The lid of a swivelling wheel gearbox, which hangs by it from the steering gear. Datum: steering axis, x toward the gears, z = 0 on the housing's joint face.

- Housing: M8 threads at (-40, ±32), (10, ±73), (53, ±73), (96, ±65). Ø8 dowels, 11 high, at (84, 72) and (-16, -54); their distance scatters by ±0.06. Its rim reaches x = 138.
- Shaft end at (70, 0), 6 high, with a Ø28 nut.
- Motor nose Ø71.9 with an O-ring, on the axis.
- Ring gear lies at z = 14, bore Ø132. Its eight M8 screws, radius 76, 60° to 340° every 40°, reach down to z = 5.5; a Ø8 dowel at 320° to z = 6.
- M8 breather tube at radius 82, 17°, open to the oil room.
- Oil lies under the screws at 60°, 300° and 340°.
- 440 Nm steering, 2.1 kNm tilting in a skid.
- 400 a year.

Tilting pulls the most loaded ring gear screw with about 4 × 2,100 / (0.152 × 8) = 6.9 kN, on 8.5 mm of thread. Steel bears that in a 14 mm lid; aluminium would want about twice the thread. The S355 blank is laser cut, turned and milled.

The disc is Ø248, set 14 mm off the axis, so it just reaches the housing's rim at 138; a disc centred on the axis would have to be Ø276. A 3 mm spigot centres the ring gear, and the Ø72 bore takes the motor's nose.

Heads of the housing screws sink 8.5 mm, below the gear. Five ring gear threads go through. The three over oil are blind and leave 1.5 mm of floor. Their core holes must be milled flat at the bottom: a drill's point, 2 mm long, would break through into the oil room. A Ø36 pocket, 8 deep, clears the shaft end by 2 mm.

Two round dowel holes would jam on the scatter. So one is round, and the other is a slot of 9 x 8.04 that points at it: free in length, tight in turning.

The model, in CadQuery:

```python
"""Top cover."""

from math import cos, radians, sin
import cadquery as cq

PITCH = {3: 0.5, 4: 0.7, 5: 0.8, 6: 1, 8: 1.25, 10: 1.5, 12: 1.75}
CLEAR = {3: 3.4, 4: 4.5, 5: 5.5, 6: 6.6, 8: 9, 10: 11, 12: 13}
SLIP = 0.04  # the dowel slot's width, over the dowel's
LOOSE = 0.15  # a pilot that a ring of screws backs up, under size
DOWEL_D = 8
STACK_R, STACK_ANGLES, STACK_DOWEL_ANGLE = 76, [60 + 40 * k for k in range(8)], 320
STACK_PILOT_D = 132
STACK_PILOT_H = 3
OFFSET = 70
TOP_COVER_T = 14
TOP_COVER_D = 248
TOP_COVER_X = 14
LID_SPOTS = [(x, side * y) for x, y in ((-40, 32), (10, 73), (53, 73), (96, 65)) for side in (1, -1)]
LID_DOWEL_SPOTS = [(84, 72), (-16, -54)]
LID_HOLE_SPOT, LID_SLOT_SPOT = LID_DOWEL_SPOTS
LID_SLOT_L = 9
LID_SLOT_W = DOWEL_D + SLIP
LID_SINK, LID_SINK_D, NUT_ROOM = 8.5, 14, (36, 8)
BREATHER_R = 82
BREATHER_ANGLE = 17
NOSE_D = 72


def polar(r, angle):
    return (r * cos(radians(angle)), r * sin(radians(angle)))


def circle_of(r, angles):
    return [polar(r, a) for a in angles]


BREATHER_SPOT = polar(BREATHER_R, BREATHER_ANGLE)
BLIND_ANGLES, BLIND_TAP, BLIND_DEPTH = [60, 300, 340], 10.5, 12.5
OPEN_ANGLES = [a for a in STACK_ANGLES if a not in BLIND_ANGLES]
TOP = TOP_COVER_T + STACK_PILOT_H

LID_SLOT = cq.Plane(
    origin=(*LID_SLOT_SPOT, 0),
    xDir=(LID_HOLE_SPOT[0] - LID_SLOT_SPOT[0], LID_HOLE_SPOT[1] - LID_SLOT_SPOT[1], 0),
    normal=(0, 0, 1),
)


def lid_slot():
    """The dowel slot, up from the joint face."""
    return cq.Workplane(LID_SLOT).slot2D(LID_SLOT_L, LID_SLOT_W).extrude(TOP)


# The plate, its pilot and its bore
cover = (
    cq.Workplane("XY")
    .moveTo(TOP_COVER_X, 0)
    .circle(TOP_COVER_D / 2)
    .extrude(TOP_COVER_T)
    .moveTo(0, 0)
    .circle((STACK_PILOT_D - LOOSE) / 2)
    .extrude(TOP)
    .moveTo(0, 0)
    .circle(NOSE_D / 2)
    .cutBlind(TOP)
)
cover = cover.faces("<Z").edges(cq.selectors.RadiusNthSelector(0)).chamfer(2)
cover = cover.faces(">Z").edges(cq.selectors.RadiusNthSelector(0)).chamfer(1)
cover = cover.faces(">Z").edges(cq.selectors.RadiusNthSelector(-1)).chamfer(0.5)

# Room for the nut, from below
cover = (
    cover.copyWorkplane(cq.Workplane("XY"))
    .moveTo(OFFSET, 0)
    .circle(NUT_ROOM[0] / 2)
    .cutBlind(NUT_ROOM[1])
)

# Through holes, from the top of the pilot
cover = (
    cover.copyWorkplane(cq.Workplane("XY", origin=(0, 0, TOP)))
    .pushPoints(LID_SPOTS)
    .cboreHole(CLEAR[8], LID_SINK_D, LID_SINK + STACK_PILOT_H)
    .pushPoints([*circle_of(STACK_R, OPEN_ANGLES), BREATHER_SPOT, LID_HOLE_SPOT])
    .hole(8)
    .cut(lid_slot())
)

# Blind holes, from the plate's top face
cover = (
    cover.copyWorkplane(cq.Workplane("XY", origin=(0, 0, TOP_COVER_T)))
    .pushPoints(circle_of(STACK_R, BLIND_ANGLES))
    .hole(8, BLIND_TAP)
    .pushPoints(circle_of(STACK_R, BLIND_ANGLES))
    .hole(8 - PITCH[8], BLIND_DEPTH)
    .pushPoints([polar(STACK_R, STACK_DOWEL_ANGLE)])
    .hole(DOWEL_D, 10)
)

result = cover
```
